On a hand rehabilitation glove, a hard plate sits over a finger bone and presses on skin that may have no feeling. This part goes between the two. The plate is 16 mm along the finger and 14 mm across, hollowed underneath to a radius of 13 mm, and has two open windows of about 7.9 by 2.4 mm. At the crown it stands 2.1 mm off a finger 17 mm thick. It presses with 16 N in a held grip, and briefly with an estimated 70 N when full air pressure meets a straight finger. The part must stay on the plate through sweat and daily use, and 160,000 are needed a year.

The skin must feel neither the plate's rim nor its windows, so the pad is one unbroken piece that covers the whole underside and is cut 0.7 mm larger on every side. That makes it 17.4 by 15.4 mm, with 2 mm corners that leave no point to peel.

I use self-adhesive faced neoprene, 2 mm thick, which fills the 2.1 mm over the finger. It is die-cut flat. A sheet this soft takes the 13 mm hollow when it is pressed in, so nothing has to be moulded to shape. Its skin side then lies at a radius of 11 mm.

The pad's rim hangs past the plate and the open windows back nothing, so the load passes through 16 x 14 mm less the windows and corners, about 183 mm². The held 16 N averages 16 / 183 = 0.087 MPa, or 87 kPa, and the brief 70 N about 380 kPa. Both are averages. The finger is rounder than the pad, so the crown carries more, and wear trials must show whether the skin accepts it.

Even the held average is some twenty times the 4 kPa or so at which the skin's finest vessels close, and no pad of this size can cure that. A wearer without feeling gets no warning. The glove's instructions must therefore limit each held grip to a minute, with the hand opened in between and the skin looked at after every session, and the trials must start with wearers who can feel.

The model, in FreeCAD:

```python
"""Joint pad."""

import math
import FreeCAD as App
import Part
from FreeCAD import Vector

CUT_CORNER = 2
ANCHOR_L = {"base": 19, "joint": 16, "tip": 11}
PLATE_W = 14
SADDLE_R, PAD_T, PAD_RIM = 13, 2, 0.7  # on a digit the plate is hollowed to it; a pad lines every plate and stands out past its edges


def roll(cut, radius, width, thick):
    """A face of the cut, rolled about Y: a tube, trimmed by rays from its axis."""
    def cast(z):
        edges = []
        for e in cut.OrderedEdges:
            points = [Vector(z * math.tan((p.x - width / 2) / radius), p.y, z) for p in e.discretize(9)]
            if max(abs(q.x - points[0].x) for q in points) < 1e-6:
                edges.append(Part.makeLine(points[0], points[-1]))
            else:
                curve = Part.BSplineCurve()
                curve.interpolate(Points=points, Parameters=[float(i) for i in range(9)])
                edges.append(curve.toShape())
        return Part.Wire(edges)

    rays = Part.makeLoft([cast(radius * share) for share in (0.1, 1.6)], True, True)
    outer, inner = [Part.makeCylinder(radius + way * thick / 2, 600, Vector(0, 0, -300)) for way in (1, -1)]
    tube = outer.cut(inner).rotated(Vector(0, 0, 0), Vector(1, 0, 0), -90)
    return rays.common(tube).Solids[0]


def pad_size(kind):
    return ANCHOR_L[kind] + 2 * PAD_RIM, PLATE_W + 2 * PAD_RIM


def cut_saddle_pad(kind):
    """The pad's flat cut: X across the digit, from its edge."""
    length, width = pad_size(kind)
    r, y = CUT_CORNER, length / 2 - CUT_CORNER
    corners = [(width - r, -y, 270), (width - r, y, 0), (r, y, 90), (r, -y, 180)]
    arcs = [Part.makeCircle(r, Vector(cx, cy, 0), Vector(0, 0, 1), a, a + 90) for cx, cy, a in corners]
    edges = []
    for arc, following in zip(arcs, arcs[1:] + arcs[:1]):
        start = arc.valueAt(arc.LastParameter)
        end = following.valueAt(following.FirstParameter)
        edges += [arc, Part.makeLine(start, end)]
    return Part.Wire(edges)


kind = "joint"

pad = roll(cut_saddle_pad(kind), SADDLE_R - PAD_T / 2, pad_size(kind)[1], PAD_T)
pad = pad.rotated(Vector(0, 0, 0), Vector(0, 0, 1), 90).translated(Vector(0, 0, -SADDLE_R))

result = pad
Part.show(result)
```
